The body of a water-cooled servo motor joins two end shields, grips the stator and cools it with 5 l/min at 2.5 bar; 1,000 a year. Back from the front face: 155 mm square with 18 chamfers, length 175; steel stator 135.09 across from 16 to 146, notched 4.2 x 2.2 on top, peak torque 65 N m; at each end a 136 spigot 7 long, in front with a 134 skirt that runs on to 15.5 and keeps the stator in, and a 4 mm dowel at x 25, y -72; corner screws, M8 on a 165 circle in front, M6 on 178 behind. At 22, each side has two water ports 85 apart: the top pair takes 20.3 bosses 4.5 deep and M4 at ±34.5 across, ±14 along, while plates on M5 at ±32, ±14 link the others. On top sit a connector at 127.5 (M4 at ±33.5 across, ±36 along), an M5 earth screw at 112, x 12, and three 4.6 leads at 151-157.

The outline and the water channels run the whole length, so an aluminium 6063-T6 extrusion brings both; it is then sawn, bored and milled. The eight 8 mm channels lie in the corners, where a round bore in a square leaves metal, with 7.8 mm between each and the stator. Pockets 8 mm deep join them in pairs at the rear, and O-rings close their front ends. With the three linking plates the water makes eight passes in one path, at 1.7 m/s (5 l/min through 50 mm²).

The stator enters from the front, up to a 131 mm shoulder, in a 135 mm bore that grips it by 0.09 mm. Aluminium outgrows steel by 0.0015 mm per kelvin at this size, so 60 K of warming frees it. A 4 mm pin through the top into the stator's notch then takes 65 N m / 67.5 mm = 960 N, or 77 MPa.

The model, in FreeCAD:

```python
"""Housing.

Z = 0 is the front face, the length runs toward -Z, and +Y is the top.
Values whose names end in _X, and the first of EARTH_AT, are measured from the motor's flange face, FRONT_LENGTH ahead of the front face.
"""

import math
import FreeCAD as App
import Part
from FreeCAD import Vector

FRAME, CORNER, CORNER_R = 155, 18, 1  # square section, its chamfers, and their edges
HALF = FRAME / 2
FRONT_LENGTH, HOUSING_LENGTH = 60, 175
HOUSING_X = -FRONT_LENGTH
SEAM = 0.4
LEAD = 0.6  # lead-in of bores and spigots
PITCH = {2.5: 0.45, 3: 0.5, 4: 0.7, 5: 0.8, 6: 1, 8: 1.25, 10: 1.5, 12: 1.75}
TAP_DRILL = {2.5: 2.05, 3: 2.5, 4: 3.3, 5: 4.2, 6: 5, 8: 6.8, 10: 8.5, 12: 10.2}
RUN_OUT = 2  # pitches of drilled hole under a blind thread
GLAND_DEPTH = 1.4
GLAND_WIDTH = 2.5
BOLT_CIRCLE = 165
FRONT_THREAD = 15
REGISTER_D = 136
REGISTER_LENGTH = 7
DOWEL_SEAT = 3.97
DOWEL_AT = (25, -72)
DOWEL_DEPTH = 5.5
REAR_CIRCLE = 178
REAR_THREAD = 14
STATOR_D = 135
STACK = 130
STACK_X = -76
STACK_END_X = STACK_X - STACK
SHOULDER_D, RELIEF = 131, 2
STATOR_PIN_X = -198
STATOR_PIN_LENGTH = 12
CHANNEL_D, CHANNEL_OUT, TURN_DEPTH, PORT_BORE = 8, 67, 8, 7.5
PORT_X, PORT_SPACING = -82, 85
PLATE_SCREW = 14
PORT_SCREW = 34.5
PORT_THREAD = 9.2
CROSS_SCREW = 32
CROSS_THREAD = 9.8
TURN_RING = 12.5
PORT_BOSS, PORT_WELL, CHANNEL_SEAT = (20.3, 4.5), (20.5, 5), 12.6  # a boss under each port gives its thread the stud's length
PORT_RING = PORT_BOSS[0] + GLAND_DEPTH
PORT_RING_SEAT, PORT_LEAD, PORT_LEAD_ANGLE = PORT_RING + GLAND_DEPTH, 1.5, 20  # the ring enters its seat by an ISO 3601-2 lead-in
CONNECTOR_X = -187.5
FOOT_SCREW = (36, 33.5)
FOOT_THREAD = 10.5
WINDOW_X, WINDOW, WINDOW_DEPTH = -215, (14, 34, 5.5), 15
EARTH_AT = (-172, 12)
EARTH_THREAD = 7.6


def polar(radius, angle):
    return radius * math.cos(math.radians(angle)), radius * math.sin(math.radians(angle))


def circle_of(diameter, count=4, start=45):
    return [polar(diameter / 2, start + 360 * k / count) for k in range(count)]


def corners_of(x, y):
    return [(x, y), (-x, y), (-x, -y), (x, -y)]


def lean(height, angle):
    return height * math.tan(math.radians(angle))


def pos(x, y, z=0):
    return App.Placement(Vector(x, y, z), App.Rotation())


def rot(axis, angle):
    return App.Placement(Vector(0, 0, 0), App.Rotation(axis, angle))


X_AXIS, Z_AXIS = Vector(1, 0, 0), Vector(0, 0, 1)


def figure(points):
    """A closed outline."""
    return Part.Face(Part.makePolygon(points + points[:1]))


def turn(points):
    """Revolves a section of (radius, z) about Z."""
    return figure([Vector(r, 0, z) for r, z in points]).revolve(Vector(0, 0, 0), Z_AXIS, 360)


def looking(z, points, up=True):
    """Places on a level face that looks up or down."""
    return [pos(x, y, z) * rot(X_AXIS, 0 if up else 180) for x, y in points]


def pocket(body, places, tool):
    return body.cut([tool.transformed(place.toMatrix()) for place in places])


def drill(body, places, diameter, depth):
    return pocket(body, places, Part.makeCylinder(diameter / 2, depth, Vector(0, 0, -depth)))


def tap(body, places, size, depth):
    body = drill(body, places, size, depth)
    return drill(body, places, TAP_DRILL[size], depth + RUN_OUT * PITCH[size])


def slot(length, width, depth, grow=0):
    """A slot, grown all round, from Z = 0 down."""
    r = width / 2 + grow
    x = (length - width) / 2
    outline = Part.Wire([
        Part.makeLine(Vector(-x, -r, 0), Vector(x, -r, 0)),
        Part.Arc(Vector(x, -r, 0), Vector(x + r, 0, 0), Vector(x, r, 0)).toShape(),
        Part.makeLine(Vector(x, r, 0), Vector(-x, r, 0)),
        Part.Arc(Vector(-x, r, 0), Vector(-x - r, 0, 0), Vector(-x, -r, 0)).toShape(),
    ])
    return Part.Face(outline).extrude(Vector(0, 0, -depth))


def gland(body, places, track):
    """The groove of an O-ring along a track (length, width)."""
    groove = slot(*track, GLAND_DEPTH, GLAND_WIDTH / 2).cut(slot(*track, GLAND_DEPTH, -GLAND_WIDTH / 2))
    return pocket(body, places, groove)


def frame_points():
    """The chamfered square of the body."""
    far, near = HALF, HALF - CORNER
    quarter = [(far, near), (near, far)]
    return [Vector(x * c - y * s, x * s + y * c, 0) for c, s in ((1, 0), (0, 1), (-1, 0), (0, -1)) for x, y in quarter]


def on_top(z):
    """A place on the top face of the body; its X runs along the motor."""
    return App.Placement(Vector(0, HALF, z), App.Rotation(Vector(0, 0, 1), Vector(1, 0, 0), Vector(0, 1, 0), "ZXY"))


def within(place, points):
    return [place * pos(*p) for p in points]


FLANGE_BOLTS = circle_of(BOLT_CIRCLE)
REAR_BOLTS = circle_of(REAR_CIRCLE)
CHANNELS = corners_of(PORT_SPACING / 2, CHANNEL_OUT) + corners_of(CHANNEL_OUT, PORT_SPACING / 2)
PORTS = [(-PORT_SPACING / 2, 0), (PORT_SPACING / 2, 0)]
TURN_LENGTH = math.sqrt(2) * (CHANNEL_OUT - PORT_SPACING / 2)
TURN_CIRCLE = math.sqrt(2) * (CHANNEL_OUT + PORT_SPACING / 2)
TURN = (TURN_LENGTH + CHANNEL_D, CHANNEL_D)
TURN_TRACK = (TURN_LENGTH + TURN_RING, TURN_RING)
PLATE_SEATS = [rot(Z_AXIS, angle) * on_top(PORT_X - HOUSING_X) * rot(Z_AXIS, 90) for angle in (0, 90, 180, 270)]
TURN_SEATS = [rot(Z_AXIS, angle) * pos(0, TURN_CIRCLE / 2, -HOUSING_LENGTH) * rot(X_AXIS, 180) for angle in (45, 135, 225, 315)]
PAD_SEAT = on_top(CONNECTOR_X - HOUSING_X)
EARTH_SEAT = on_top(EARTH_AT[0] - HOUSING_X) * pos(0, EARTH_AT[1])
STATOR_PIN_SEAT = on_top(STATOR_PIN_X - HOUSING_X)
WINDOW_SEAT = on_top(WINDOW_X - HOUSING_X)
SEAT_FRONT, SEAT_BACK = STACK_X - HOUSING_X, STACK_END_X - HOUSING_X
HOUSING_FRONT_BORE = [(REGISTER_D / 2 + LEAD, 0), (REGISTER_D / 2, -3 * LEAD), (REGISTER_D / 2, SEAT_FRONT + 2), (STATOR_D / 2, SEAT_FRONT), (STATOR_D / 2, SEAT_BACK), (SHOULDER_D / 2, SEAT_BACK)]
HOUSING_REAR_BORE = [(REGISTER_D / 2 + LEAD, -HOUSING_LENGTH), (REGISTER_D / 2, 3 * LEAD - HOUSING_LENGTH), (REGISTER_D / 2, REGISTER_LENGTH + 1 - HOUSING_LENGTH),
                     (SHOULDER_D / 2, REGISTER_LENGTH + 1 - HOUSING_LENGTH), (SHOULDER_D / 2, SEAT_BACK)]


def ring_groove(inner, outer, z0, z1):
    return turn([(inner / 2, z0), (outer / 2, z0), (outer / 2, z1), (inner / 2, z1)])


housing = figure(frame_points()).extrude(Vector(0, 0, -HOUSING_LENGTH))
housing = housing.makeFillet(CORNER_R, [e for e in housing.Edges if e.BoundBox.ZLength > 1])
housing = housing.makeChamfer(SEAM, [e for e in housing.Edges if e.BoundBox.ZLength < 0.01])
housing = housing.cut(turn([(0, 0), *HOUSING_FRONT_BORE, *HOUSING_REAR_BORE[-2::-1], (0, -HOUSING_LENGTH)]))
housing = housing.cut(ring_groove(SHOULDER_D, REGISTER_D, SEAT_BACK, SEAT_BACK + RELIEF))
# Water: eight channels, sealed at the front and joined in pairs at the rear
housing = drill(housing, looking(0, CHANNELS), CHANNEL_D, HOUSING_LENGTH)
housing = drill(housing, looking(0, CHANNELS), CHANNEL_SEAT, GLAND_DEPTH)
housing = pocket(housing, TURN_SEATS, slot(*TURN, TURN_DEPTH))
housing = gland(housing, TURN_SEATS, TURN_TRACK)
for seat in PLATE_SEATS:
    housing = drill(housing, within(seat, PORTS), PORT_BORE, HALF - CHANNEL_OUT)
housing = drill(housing, within(PLATE_SEATS[0], PORTS), *PORT_WELL)
housing = drill(housing, within(PLATE_SEATS[0], PORTS), PORT_RING_SEAT, PORT_LEAD + GLAND_WIDTH)
lead_in = Part.makeCone(PORT_RING_SEAT / 2, PORT_RING_SEAT / 2 + lean(PORT_LEAD, PORT_LEAD_ANGLE), PORT_LEAD, Vector(0, 0, -PORT_LEAD))
housing = pocket(housing, within(PLATE_SEATS[0], PORTS), lead_in)
housing = tap(housing, within(PLATE_SEATS[0], corners_of(PORT_SCREW, PLATE_SCREW)), 4, PORT_THREAD)
for seat in PLATE_SEATS[1:]:
    housing = tap(housing, within(seat, corners_of(CROSS_SCREW, PLATE_SCREW)), 5, CROSS_THREAD)
# Shields
housing = tap(housing, looking(0, FLANGE_BOLTS), 8, FRONT_THREAD)
housing = tap(housing, looking(-HOUSING_LENGTH, REAR_BOLTS, False), 6, REAR_THREAD)
housing = drill(housing, looking(0, [DOWEL_AT]) + looking(-HOUSING_LENGTH, [DOWEL_AT], False), DOWEL_SEAT, DOWEL_DEPTH)
housing = drill(housing, [STATOR_PIN_SEAT], DOWEL_SEAT, STATOR_PIN_LENGTH)
# Connector, lead window and earth
housing = tap(housing, within(PAD_SEAT, corners_of(*FOOT_SCREW)), 4, FOOT_THREAD)
length, width, radius = WINDOW
window = Part.makeBox(length, width, WINDOW_DEPTH, Vector(-length / 2, -width / 2, -WINDOW_DEPTH))
window = window.makeFillet(radius, [e for e in window.Edges if e.BoundBox.ZLength > 1])
housing = pocket(housing, [WINDOW_SEAT], window)
housing = tap(housing, [EARTH_SEAT], 5, EARTH_THREAD)

result = housing.removeSplitter()
Part.show(result)
```
